- Covers the right wheel drive of a robot vacuum and closes its pivot from above. 50,000 a year; dusty, dry.
- Datum: floor under the robot's centre; right is -x, front is -y.
- Seat: chassis walls at z 34; screw bosses at (-82.5, 50), (-110, -42.5), (-141.5, 38).
- Pivot axis y -17, z 34: journals of 27.6 mm at x -91 and 8 mm at x -133.
- Tyre: 66 x 19 mm, centred at x -107.5, y 33.5, z 32.5. Its arm swings 24 degrees down from there and needs a stop at each end. The arm's end has radius 19.8 about the axle and pushes up with up to 7 N.
- A 5 mm wide lug on the arm, 29 mm above the pivot, swings 12 degrees to each side of vertical. A 4.3 N spring runs from it to y 42, at x -125.5, z 62.4.
- Lever switch: holes 6.5 mm apart about (-109, -2.9), seat at z 59.5.
- Up to six 1.3 mm leads pass over it lengthwise.
- Ceiling: z 69.5.

So many functions in one cover point to a moulding, and ABS is stiff enough for loads of a few newtons. The hood is a box with 2 mm walls and an arch over the tyre. The arch is 34.5 mm in radius inside, 1.5 mm clear of the tyre, and its top at z 69 stays just under the ceiling.

Half bearings in the side walls close the pivot. A rib reaches down to z 52.4 and stops the arm's end in line with the axle, so the push has no lever along the arm. The lug passes through a slot, whose rear end is the lower stop.

The spring hooks on a 4 mm peg with a head. At 5 mm from the wall, 4.3 N bends it to 21.5 / 6.3 = 3.4 MPa, low enough for a lasting load. An opening under the peg lets the mould form its underside without a slide. Two posts carry the switch, and three slotted saddles hold the leads.

The part in FreeCAD (millimetres):

```python
"""Right wheel hood."""

import math

import FreeCAD as App
import Part
from FreeCAD import Vector

SIDES = (1, -1)
DRAFT = 1
DEEP_DRAFT = 0.6
SKIN = 2.5
WALL = 2
COVE = 0.5  # radius of a corner between walls, as a share of the wall
CLEAR = 3.3
HEIGHT = 76
DECK_Z = 72
PINION, FIRST_WHEEL, SECOND_WHEEL = (0.5, 12, 0.3), (0.5, 40, -0.3), (0.5, 54, -0.3)
LAST_PINION, LAST_WHEEL = (0.6, 14, 0.3), (0.6, 56, -0.3)
STAGE = PINION[0] * (PINION[1] + FIRST_WHEEL[1]) / 2
SECOND_AT = STAGE + PINION[0] * (PINION[1] + SECOND_WHEEL[1]) / 2
ARM = SECOND_AT + LAST_PINION[0] * (LAST_PINION[1] + LAST_WHEEL[1]) / 2
TYRE_D = 65
CASE_X, PIVOT_Y, PIVOT_Z, DROP = 118, -17, 34, 24
DROOP = math.degrees(math.asin((PIVOT_Z - TYRE_D / 2) / ARM))
AXLE_Y = PIVOT_Y + ARM * math.cos(math.radians(DROOP))
CASE_R = (15, 19.8)
JOURNAL_D = 27.6
TRUNNION_D = 8
LUG_R = 29
LUG_W = 5
PEG_D = 4
PEG_HEAD = 5.2
FINGER_L = 7
POCKET = ((92, -33), (132, -33), (132, 54), (127, 60), (119, 60), (119, 75), (92, 75))
POCKET_R = 1.5  # of its corners
HOOD_Z, HOOD_ARCH_R, HOOD_END_R, HOOD_SCREWS = 58, 36.5, 15, ((82.5, 50), (110, -42.5), (141.5, 38))
HOOD_TIES = ((9, 0), (0, 9), (-9, 0))  # from each screw to the pocket's wall
HOOD_STOP_Z = TYRE_D / 2 + CASE_R[1] + 0.1
SPRING_PEG_Y = 42
LUG_Y = LUG_R * math.sin(math.radians(DROP / 2))  # the lug swings so far to each side of the pivot
LUG_Z = PIVOT_Z + LUG_R * math.cos(math.radians(DROP / 2))
SUB_MICROSWITCH_LEVER_HY = 5.3  # lever's hinge above the mounting holes
SUB_MICROSWITCH_LEVER_REACH = 10.8  # lever's length from its hinge
SUB_MICROSWITCH_LEVER_LIFT = 12.5  # lever's slope at rest
SUB_MICROSWITCH_LEVER_PITCH = 6.5  # between the mounting holes
SUB_MICROSWITCH_LEVER_HOLE = 2  # mounting hole
SWITCH_HOLES, SWITCH_HOLE = SUB_MICROSWITCH_LEVER_PITCH, SUB_MICROSWITCH_LEVER_HOLE
LEVER_STROKE, SWITCH_BOSS, SWITCH_PILOT = 9, 4, 1.35  # pilot for ST1.7 screws
PRESSED = SUB_MICROSWITCH_LEVER_HY + SUB_MICROSWITCH_LEVER_REACH * math.sin(math.radians(SUB_MICROSWITCH_LEVER_LIFT - LEVER_STROKE)) + 0.15
LIFT_SWITCH = (109, PIVOT_Y + LUG_Y + PEG_D / 2 + PRESSED, HOOD_Z + 1.5)
SADDLE_SLOT = 2
SADDLE_PRONG = 1.6
HOOD_SADDLES, HOOD_SADDLE_Z = ((93.5, -17), (86, 20), (86, 60)), (HOOD_Z + 0.5, DECK_Z - SKIN - 1)


def tan(degrees):
    return math.tan(math.radians(degrees))


def oblong(x0, x1, y0, y1):
    return [(x0, y0), (x1, y0), (x1, y1), (x0, y1)]


def outline(points, radii, z=0, grow=0):
    """A counterclockwise polygon with rounded corners, then grown all round."""
    corners = [Vector(x, y, z) for x, y in points]
    bends = []
    for before, corner, after, r in zip(corners[-1:] + corners[:-1], corners, corners[1:] + corners[:1], radii):
        u, v = (corner - before).normalize(), (after - corner).normalize()
        tip = corner + (u + v).cross(Vector(0, 0, 1)) * (grow / (1 + u.dot(v)))
        if r:
            r += math.copysign(grow, u.cross(v).z * grow)if grow else 0
            half = u.getAngle(v) / 2
            length = r * math.tan(half)
            middle = tip + (v - u).normalize() * (r / math.cos(half) - r)
            bends.append((tip - u * length, middle, tip + v * length))
        else:
            bends.append((tip, None, tip))
    edges = []
    for (start, middle, end), following in zip(bends, bends[1:] + bends[:1]):
        if middle is not None:
            edges.append(Part.Arc(start, middle, end).toShape())
        edges.append(Part.LineSegment(end, following[0]).toShape())
    return Part.Wire(edges)


def pad(points, z0, z1, draft=DRAFT, radii=None, grow=0):
    """Extrudes an outline from z0 up or down to z1; it narrows on the way by the draft."""
    radii = radii or [0] * len(points)
    base = outline(points, radii, z0, grow)
    if not draft:
        return Part.Face(base).extrude(Vector(0, 0, z1 - z0))
    end = outline(points, radii, z1, grow - abs(z1 - z0) * tan(draft))
    return Part.makeLoft([base, end], True, True)


def nearest(shape, *points):
    """For each point, the edge that is nearest to it."""
    return [min(shape.Edges, key=lambda e: e.distToShape(Part.Vertex(*point))[0]) for point in points]


def post(place, d, z0, z1, draft=DEEP_DRAFT):
    """A round post or hole, d across at z0 and narrowing to z1."""
    height = abs(z1 - z0)
    base, up = Vector(place[0], place[1], z0), Vector(0, 0, 1 if z1 > z0 else -1)
    if draft:
        return Part.makeCone(d / 2, d / 2 - height * tan(draft), height, base, up)
    return Part.makeCylinder(d / 2, height, base, up)


def saddle(place, root, floor, top, tie=0):
    """Two prongs, for wires that run along y; a tie joins them to a wall at +x."""
    lean = (top - root) * tan(DEEP_DRAFT)
    half = SADDLE_SLOT / 2 + SADDLE_PRONG + lean
    prongs = pad(oblong(-half, half + tie, -0.7 - lean, 0.7 + lean), root, top, DEEP_DRAFT)
    slot = SADDLE_SLOT / 2 + 0.1
    prongs = prongs.cut(pad(oblong(-slot, slot, -2, 2), top, floor, DEEP_DRAFT))
    return prongs.translated(Vector(place[0], place[1], 0))


def across(section, x0, x1):
    """Extrudes a section, drawn as (y, z), along x."""
    face = Part.Face(section)
    face.Placement = App.Placement(Vector(x0, 0, 0), App.Rotation(Vector(1, 1, 1), 120))
    return face.extrude(Vector(x1 - x0, 0, 0))


LIFT_PIN, LIFT_SCREW = [(LIFT_SWITCH[0] + s * SWITCH_HOLES / 2, LIFT_SWITCH[1]) for s in SIDES]


def pivot_bearings():
    """Half of each lies in the chassis and half in the hood: a wide one for the motor sleeve, a small one for the trunnion."""
    return [
        Part.makeCylinder(d / 2 + 0.15, 5, Vector(x + 2.5, PIVOT_Y, PIVOT_Z), Vector(-1, 0, 0))
        for x, d in ((POCKET[0][0] - 1, JOURNAL_D), (POCKET[1][0] + 1, TRUNNION_D))
    ]


def disc(y, z, d):
    return Part.Wire(Part.Circle(Vector(y, z, 0), Vector(0, 0, 1), d / 2).toShape())


def hood_body(inset):
    """A box over motor and gear case, with an arch over the tyre."""
    grow, top, edge = WALL - inset, HOOD_Z - inset, (1 + COVE) * WALL - inset
    front, back, side, lean = POCKET[0][1] - grow, POCKET[-1][1] + grow, POCKET[-2][0] + grow, (top - PIVOT_Z) * tan(DEEP_DRAFT)
    sides = [(x, y - 5) for x, y in POCKET[:2]] + [*POCKET[2:-2]] + [(x, y + 5) for x, y in POCKET[-2:]]
    radii = [POCKET_R] * len(sides)
    radii[4] += 2 * grow  # the inner corner shrinks as the outline grows
    end_r = HOOD_END_R - inset
    section = outline([(front, PIVOT_Z), (back, PIVOT_Z), (back - lean, top), (front + lean, top)], [0, 0, end_r, end_r])

    arch = across(disc(AXLE_Y, TYRE_D / 2, 2 * (HOOD_ARCH_R - inset)), 80, 140)
    arch = arch.common(pad(oblong(70, side - 0.4, -20, 90), top - 1, HEIGHT))
    arch = arch.makeFillet(edge, nearest(arch, (side, AXLE_Y, HEIGHT)))

    body = across(section, 80, 140).fuse(arch).removeSplitter()
    body = body.makeFillet(COVE * WALL, nearest(body, (side, AXLE_Y, top)))
    body = body.common(pad(sides, PIVOT_Z, HEIGHT, DEEP_DRAFT, radii, grow))
    return body.makeFillet(edge, nearest(body, (80, 0, top), (140, 0, top)))


def make_left_wheel_hood():
    side_x, peg_end = POCKET[-2][0] + WALL, POCKET[1][0] - 2.5
    stop = PIVOT_Y + (HOOD_Z - PIVOT_Z) * tan(DROP / 2) + LUG_W / 2 / math.cos(math.radians(DROP / 2))
    # rounds the corners between the wall and a saddle's tie
    tie_foot = [(-1.5, -1), (0.05, -1), (0.05, -3), (1, -3), (1, 3), (0.05, 3), (0.05, 1), (-1.5, 1)]
    tie_radii = [0, COVE * WALL, 0, 0, 0, 0, COVE * WALL, 0]

    outside = []
    for (ex, ey), (dx, dy) in zip(HOOD_SCREWS, HOOD_TIES):
        x, y, half_x, half_y = ex + dx / 2, ey + dy / 2, 4 + abs(dx) / 2, 4 + abs(dy) / 2
        outside.append(pad(oblong(x - half_x, x + half_x, y - half_y, y + half_y), PIVOT_Z, PIVOT_Z + WALL, 0, [3] * 4))
    outside.append(saddle(HOOD_SADDLES[0], HOOD_Z - WALL, *HOOD_SADDLE_Z))
    for place in HOOD_SADDLES[1:]:
        outside.append(saddle(place, PIVOT_Z, *HOOD_SADDLE_Z, tie=2.2))
        foot = pad(tie_foot, PIVOT_Z, HOOD_Z - 2 * WALL, DEEP_DRAFT, tie_radii)
        outside.append(foot.translated(Vector(POCKET[0][0] - WALL, place[1], 0)))
    hood = hood_body(0).multiFuse(outside).removeSplitter()
    hood = hood.cut(hood_body(WALL))

    hood = hood.cut([
        # its end is the lower stop
        pad(oblong(CASE_X - FINGER_L - 1, POCKET[1][0] - 1, PIVOT_Y - LUG_Y - 4, stop), PIVOT_Z + 10, HOOD_Z + 1, 0),
        pad(oblong(side_x - 0.7, POCKET[1][0] - 1, SPRING_PEG_Y - PEG_HEAD / 2 - 1, SPRING_PEG_Y + PEG_HEAD / 2 + 1), HOOD_Z - WALL - 1, HOOD_Z + 1.2, 0),
    ])

    # a microswitch lies on two posts: one locates it with a pin, the other takes its screw
    seat_z = LIFT_SWITCH[2]
    hood = hood.multiFuse([
        pad(oblong(side_x - 1.2, POCKET[1][0] + 0.5, AXLE_Y - 0.8, AXLE_Y + 0.8), HOOD_Z - 1, HOOD_STOP_Z),  # upper stop of the arm
        across(disc(SPRING_PEG_Y, LUG_Z, PEG_D), side_x - 1.5, peg_end),
        across(disc(SPRING_PEG_Y, LUG_Z, PEG_HEAD), peg_end - 1.5, peg_end),
        post(LIFT_SCREW, SWITCH_BOSS, HOOD_Z - WALL, HOOD_Z - 2 * WALL),
        post(LIFT_PIN, SWITCH_BOSS, HOOD_Z, seat_z),
        post(LIFT_SCREW, SWITCH_BOSS, HOOD_Z, seat_z),
        post(LIFT_PIN, SWITCH_HOLE - 0.1, seat_z, seat_z + 3, 0),
    ]).removeSplitter()

    # cored hole for a thread-forming screw, with a lead-in
    holes = [
        post(LIFT_SCREW, SWITCH_PILOT, seat_z, seat_z - 4.4, 0),
        post(LIFT_SCREW, SWITCH_PILOT + 0.8, seat_z, seat_z - 0.5, 45),
    ]
    holes += pivot_bearings()
    holes += [post(place, CLEAR, PIVOT_Z, PIVOT_Z + WALL, 0) for place in HOOD_SCREWS]
    return hood.cut(holes).removeSplitter()


hood = make_left_wheel_hood().mirror(Vector(0, 0, 0), Vector(1, 0, 0))

result = hood
Part.show(result)
```
